This is the bladed rotor of a 40 mm server fan; at 18,000 rpm, anticlockwise seen from the inlet, it must move 8 l/s in free air and raise 300 Pa with the outlet blocked. It is carried by a steel cup, 22 mm in diameter and 12 mm high, of 1 mm sheet with a 3 mm corner radius, whose flat top is the datum. The cup has five 1.5 mm holes at 5 mm radius for fixing, five 2.5 mm air vents midway between them at 6.5 mm radius, and a central bush 5 mm across and 2.5 mm high. Inside the cup, the fixed coils begin 1.1 mm under the sheet. The duct's bore is 37 mm, the inlet face lies 5.5 mm above the datum, and fixed vanes and a 24.6 mm motor base begin 14.5 mm below it. Torque reaches 10 mN·m, air 40 °C; the plastic must be V-0, and 500,000 are needed a year.

Five blades each span 67° of their 72° pitch. They don't overlap, so a mould of two plates can part along them. The material is PBT-GF30 V0, stiff enough to hold a small tip gap: the 36.2 mm diameter leaves 0.4 mm.

The hub is 24.6 mm at its foot, to match the base, with a 0.9 mm wall and a conical top that opens the inlet. Blade and cone would trap a hollow that neither plate could reach. A web under each leading edge closes it, and the inside is cored from below.

Five ribs centre the cup, 0.06 mm tight on diameter, and let cooling air pass between them. Webs inside stop the cup at its top. Five 1.3 mm pegs go through it and are melted over. They share 10 / 5 = 2 N, or 0.4 N each.

The nose ends 0.7 mm below the inlet face, and the gate lies in a dimple there.

The part in CadQuery (millimetres):

```python
"""Impeller, inlet side up. z = 0 is the fan's outlet face; the datum, the cup's flat top, lies at z = 22.5."""

from math import cos, radians, sin, tan
import cadquery as cq

HEIGHT = 28
DRAFT = 0.6
BLADES = 5
BLADE_ROOT_R = 1.7
TIP_R = 18.1
NOSE_R, NOSE_Z, DIMPLE_D, DIMPLE_DEPTH, GATE_D = 2.1, 27.3, 3, 0.3, 1.2
HUB_R, HUB_FOOT, SHOULDER_Z, SHOULDER_R, HUB_WALL, HUB_DRAFT = 12.3, 9.3, 22.6, 2.5, 0.9, 0.8
BLADE_ROWS = [(0, 27.1, 26.75, 0.6), (10, 27.15, 26.5, 0.95), (20, 27.15, 25.4, 1.1), (30, 27.1, 23.3, 1.3), (40, 26.6, 20.3, 1.5),
              (49, 24.8, 17, 1.6), (58, 20.7, 13.8, 1.55), (67, 15.5, 11, 0.9)]
BLADE_TAPER = 0.3  # deeper by this at the nose
WEB_T, WEB_FROM, WEB_DRAFT = 1, 3.2, 1.5  # a web closes the gap between each leading edge and the hub's cone
RIB_ARC, RIB_L, RIB_GRIP = 12, 2.8, 0.06  # five ribs centre the cup, so much tight on its diameter; cooling air passes between them
STUD_R, STUD_AT, STUD_BOSS_D = 5, -4, 2  # a peg under each web is staked inside the cup
CUP_D = 22
CUP_T = 1
CUP_CORNER = 3
CUP_TOP = 22.5
PEG_D = 1.3
PEG_TAIL = 1.4
STAKE_D = 2.1
STAKE_H = 0.5
SLOPE = tan(radians(DRAFT))
HUB_SLOPE = tan(radians(HUB_DRAFT))


def polar(r, angle, z=0):
    return r * cos(radians(angle)), r * sin(radians(angle)), z


def around(body, start=0):
    """One copy of the body for each blade, turned about the axis."""
    return cq.Workplane("XY").newObject(
        [body.val().moved(cq.Location((0, 0, 0), (0, 0, 1), start + i * 360 / BLADES)) for i in range(BLADES)]
    )


def turned(*points, arc=360):
    """A solid of revolution from its r, z outline."""
    return cq.Workplane("XZ").polyline(points).close().revolve(arc, (0, 0, 0), (0, 1, 0))


def peg(length, staked):
    """It hangs from z = 0: pointed as moulded, or melted over at that length."""
    r = PEG_D / 2 - length * SLOPE
    head = [(STAKE_D / 2, -length), (STAKE_D / 2 - 0.1, -length - 0.6 * STAKE_H), (STAKE_D / 4, -length - STAKE_H), (0, -length - STAKE_H)]
    point = [(r - 0.01, 0.4 - length - PEG_TAIL), (r - 0.3, -length - PEG_TAIL), (0, -length - PEG_TAIL)]
    return turned((0, 0), (PEG_D / 2, 0), (r, -length), *(head if staked else point))


def under_blade(share, reach, beyond=0):
    """All that lies under a blade's back (share 0) or its face (share 1), down to the hub's foot, and so many degrees beyond its edges."""
    def curve(r):
        out, last = (r - NOSE_R) / (TIP_R - NOSE_R), BLADE_ROWS[-1][0]
        points = [cq.Vector(*polar(r, beyond * (1 - 2 * angle / last) - angle, nose + (tip - nose) * out - share * (depth + BLADE_TAPER * (1 - out))))
                  for angle, nose, tip, depth in BLADE_ROWS]
        return cq.Edge.makeSpline(points, parameters=[float(row[0]) for row in BLADE_ROWS])
    surface = cq.Face.makeRuledSurface(curve(BLADE_ROOT_R), curve(reach))
    column = cq.Solid.extrudeLinear(surface, cq.Vector(0, HEIGHT * tan(radians(WEB_DRAFT)), -HEIGHT))
    above_foot = cq.Workplane("XY", origin=(0, 0, HUB_FOOT)).box(4 * TIP_R, 4 * TIP_R, HEIGHT, centered=(True, True, False))
    return cq.Workplane(obj=column).intersect(above_foot)


def hub_body(wall=0):
    """The hub's outside, or with a wall the room in it, which takes the cup."""
    top = NOSE_Z - DIMPLE_DEPTH - 1.3 * wall
    shoulder = (HUB_R - wall - (SHOULDER_Z - HUB_FOOT) * HUB_SLOPE, SHOULDER_Z - 0.7 * wall)
    outline = (
        cq.Sketch()
        .polygon([(0, HUB_FOOT), (HUB_R - wall, HUB_FOOT), shoulder, (NOSE_R, top), (0, top), (0, HUB_FOOT)])
        .vertices(cq.selectors.NearestToPointSelector((*shoulder, 0)))
        .fillet(SHOULDER_R - wall)
    )
    return cq.Workplane("XZ").placeSketch(outline).revolve(360, (0, 0, 0), (0, 1, 0))


def hub_hollow():
    """The room for the cup, cored out under each blade; the webs run down through it and stop the cup, and ribs on its wall grip it."""
    outside, crest, top = CUP_D / 2 + 0.1, (CUP_D - RIB_GRIP) / 2, CUP_TOP - CUP_CORNER
    pocket = under_blade(1.1, HUB_R).intersect(
        turned((WEB_FROM + 1, CUP_TOP - 3), (outside, CUP_TOP - 3), (outside - 0.2, NOSE_Z), (WEB_FROM + 1.2, NOSE_Z))
    )
    rib = turned((HUB_R, top - 4 * RIB_L), (crest, top - RIB_L), (crest, top), (crest - 0.4, NOSE_Z), (HUB_R, NOSE_Z), arc=RIB_ARC)
    length, width, height = HUB_R - WEB_FROM, WEB_T + 0.3, NOSE_Z - CUP_TOP
    narrower = 2 * height * HUB_SLOPE
    web = (
        cq.Workplane("XY", origin=(WEB_FROM + length / 2, width / 2 - WEB_T, CUP_TOP))
        .rect(length - narrower, width - narrower)
        .workplane(offset=height)
        .rect(length, width)
        .loft(ruled=True)
    )
    boss = turned((0, 0), (STUD_BOSS_D / 2, 0), (STUD_BOSS_D / 2 + 0.1, height), (0, height)).translate((STUD_R, 0, CUP_TOP))
    return (
        hub_body(HUB_WALL)
        .union(around(pocket))
        .cut(around(web))
        .cut(around(boss, STUD_AT))
        .cut(around(rib, STUD_AT - RIB_ARC / 2))
    )


def impeller_pegs(staked):
    return around(peg(CUP_T, staked).translate((STUD_R, 0, CUP_TOP)), STUD_AT)


staked = True

web_r = HUB_R + 0.05
air = under_blade(1, TIP_R + 2, 0.5).cut(
    turned((0, HUB_FOOT), (web_r, HUB_FOOT), (web_r + (HEIGHT - HUB_FOOT) * HUB_SLOPE, HEIGHT), (0, HEIGHT))
    .rotate((0, 0, 0), (0, 0, 1), 180)
)
blade = (
    under_blade(0, TIP_R + 1)
    .intersect(cq.Workplane("XY").circle(TIP_R).extrude(HEIGHT))
    .cut(air)
)
nose = cq.Workplane("XY", origin=(0, 0, NOSE_Z)).circle(NOSE_R + 0.1).extrude(-2 * HUB_WALL)
dimple = cq.Workplane("XY", origin=(0, 0, NOSE_Z)).circle(DIMPLE_D / 2).circle(GATE_D / 2).extrude(-DIMPLE_DEPTH)
impeller = (
    hub_body()
    .union(nose)
    .union(around(blade))
    .cut(hub_hollow())
    .union(impeller_pegs(staked))
    .cut(dimple)
)

result = impeller
```
